We're adding an echo sounder beside the cameras on the lander's tilting arm, and it needs a holder. Two a year.

Origin is on the arm's outer face, level with the tilt axis; x points forward, y inward, z up. The arm has M5 threads at x = 0, z = 20 and 52. At the origin a 20 mm washer and its screw stand 7 mm out of the arm, and from z = 70 up the cameras' cradle overhangs it. The sounder is a 76 mm cylinder, 90 mm long, 0.65 kg, facing forward. Its axis is at y = -96, z = 16 and its back at x = 40. The back has three M5 threads on a 52 mm circle, and a connector in the middle with a 20 mm plug.

Crew members grab such things on deck, so allow for 300 N on the sounder in any direction. It lives in seawater.

One sheet, cut and bent once, joins the two faces, which stand square to each other. 316 needs no coating that a knock could damage.

The grab sets the thickness. Pulled fore and aft, 300 N at about 92 mm from the foot makes 28 N m. The foot is 50 mm high, less two 5.5 mm holes; at 5 mm thick that section would see about 170 MPa, under the 205 MPa yield. But at the sounder's rim or front end the pull would reach 240 MPa and bend it. Worst is a slantwise pull at the front end's outer edge: a lever of 185 mm makes 55 N m, and in 5 mm sheet 340 MPa, 1.7 times the yield. So the sheet is 8 mm thick, and that pull makes about 133 MPa. M5 x 20 screws go 12 mm into the arm and the sounder.

The foot lies on the arm with two holes one above the other. The bend has an 8 mm inner radius, equal to the sheet. The leg runs outward with its front face at x = 40 and ends in a 72 mm disc, 2 mm inside the sounder's rim. Left square, the leg's top corner, right above the sounder's axis, would stand 8 mm out past the rim, where a hand can catch it. So it is rounded to 20 mm, and the shop breaks the sheet's edges by 1 mm after cutting. A 26 mm opening passes the plug, with three 5.5 mm holes round it.

The part in build123d (millimetres):

```python
"""Sounder bracket. The foot lies on the arm; the long leg stands out from it and carries the echo sounder.

The origin here lies on the tilt axis, 68 mm inward of the brief's, so the arm's outer face is at y = -68. The axes point the same ways.
"""

from build123d import *

ARM_Y = -56
ARM_T = 12
SOUNDER_X = 40
SOUNDER_Y = -164
SOUNDER_Z = 16
SOUNDER_D = 76
SOUNDER_BOLT_R = 26
SOUNDER_OPENING = 26
BRACKET_T, BRACKET_R, BRACKET_Z0, BRACKET_Z1, BRACKET_BACK, BRACKET_BOLTS = 8, 8, 12, 62, -14, (20, 52)  # rides on the arm
BRACKET_ROUND = 20  # the leg's top corner, where hands reach; the shop breaks the cut edges by 1
CLEAR = {3: 3.4, 4: 4.5, 5: 5.5, 6: 6.6, 8: 9, 10: 11}
Y = Vector(0, 1, 0)


def facing(point, way, x_dir=None):
    """A place whose z points that way."""
    return Plane(origin=point, z_dir=way, x_dir=x_dir).location


foot, corner = ARM_Y - ARM_T, BRACKET_R + BRACKET_T
with BuildPart() as bracket:
    with BuildSketch(Plane.XY.offset(BRACKET_Z0)):
        with Locations((SOUNDER_X - corner, foot - corner)):
            Circle(corner)
            Circle(BRACKET_R, mode=Mode.SUBTRACT)
            Rectangle(corner, corner, align=Align.MIN, mode=Mode.INTERSECT)
        with Locations((BRACKET_BACK, foot)):
            Rectangle(SOUNDER_X - corner - BRACKET_BACK, BRACKET_T, align=(Align.MIN, Align.MAX))
    extrude(amount=BRACKET_Z1 - BRACKET_Z0)
    with BuildSketch(Plane.YZ.offset(SOUNDER_X - BRACKET_T)):
        with Locations((SOUNDER_Y, BRACKET_Z0)):
            Rectangle(foot - corner - SOUNDER_Y, BRACKET_Z1 - BRACKET_Z0, align=Align.MIN)
        fillet(vertices().sort_by_distance((SOUNDER_Y, BRACKET_Z1, 0))[0], BRACKET_ROUND)
        with Locations((SOUNDER_Y, SOUNDER_Z)):
            Circle(SOUNDER_D / 2 - 2)
            Circle(SOUNDER_OPENING / 2, mode=Mode.SUBTRACT)
            with PolarLocations(SOUNDER_BOLT_R, 3):
                Circle(CLEAR[5] / 2, mode=Mode.SUBTRACT)
    extrude(amount=BRACKET_T)
    with Locations(*[facing((0, foot, z), Y) for z in BRACKET_BOLTS]):
        Hole(CLEAR[5] / 2)

result = bracket.part
```
